- Shows the motor's rating: power, voltage, current, torque, speed, duty and temperature range. It must stay readable for the motor's life.
- Sticks to the motor's round housing, 110 mm in diameter, nickel-plated aluminium. The straight part of the wall runs from 24.9 to 46.5 mm above the mounting plane.
- Other labels leave 64 mm free along the curve.
- A metal vane turns past the wall, 2.6 mm from it.
- Wiped with isopropanol; clean-room air, 0 to 40 °C.
- 300 a year.

Isopropanol would attack paper and many inks, so the label is polyester film, cut from sheet to a plain rectangle, and printed by thermal transfer from a full-resin ribbon made to resist isopropanol; the film alone would not save the print. At 0.2 mm thick it leaves 2.4 mm to the passing vane, and it bends round the housing easily: the strain at its faces is 0.2 / 110, or 0.2%.

It is 52 mm long and 20 high. That uses most of the wall's 21.6 mm height, so the seven entries get the largest type that fits, and still keeps both edges off the housing's chamfers, where they would lift. Along the curve about 6 mm stay free at each end, enough to place it by hand.

The part in CadQuery (millimetres):

```python
"""Rating label."""

from math import radians
import cadquery as cq

BODY_D = 110
LABEL_T = 0.2
RATING_LABEL = (52, 20)


def make_label(length, height):
    """Bent round the housing, its middle on +x and its upper edge at z = 0."""
    arc = length / radians(BODY_D + LABEL_T) * 2
    return (
        cq.Workplane("XZ")
        .moveTo(BODY_D / 2, -height)
        .rect(LABEL_T, height, centered=False)
        .revolve(arc, (0, 0, 0), (0, 1, 0))
        .rotate((0, 0, 0), (0, 0, 1), -arc / 2)
    )


result = make_label(*RATING_LABEL)
```
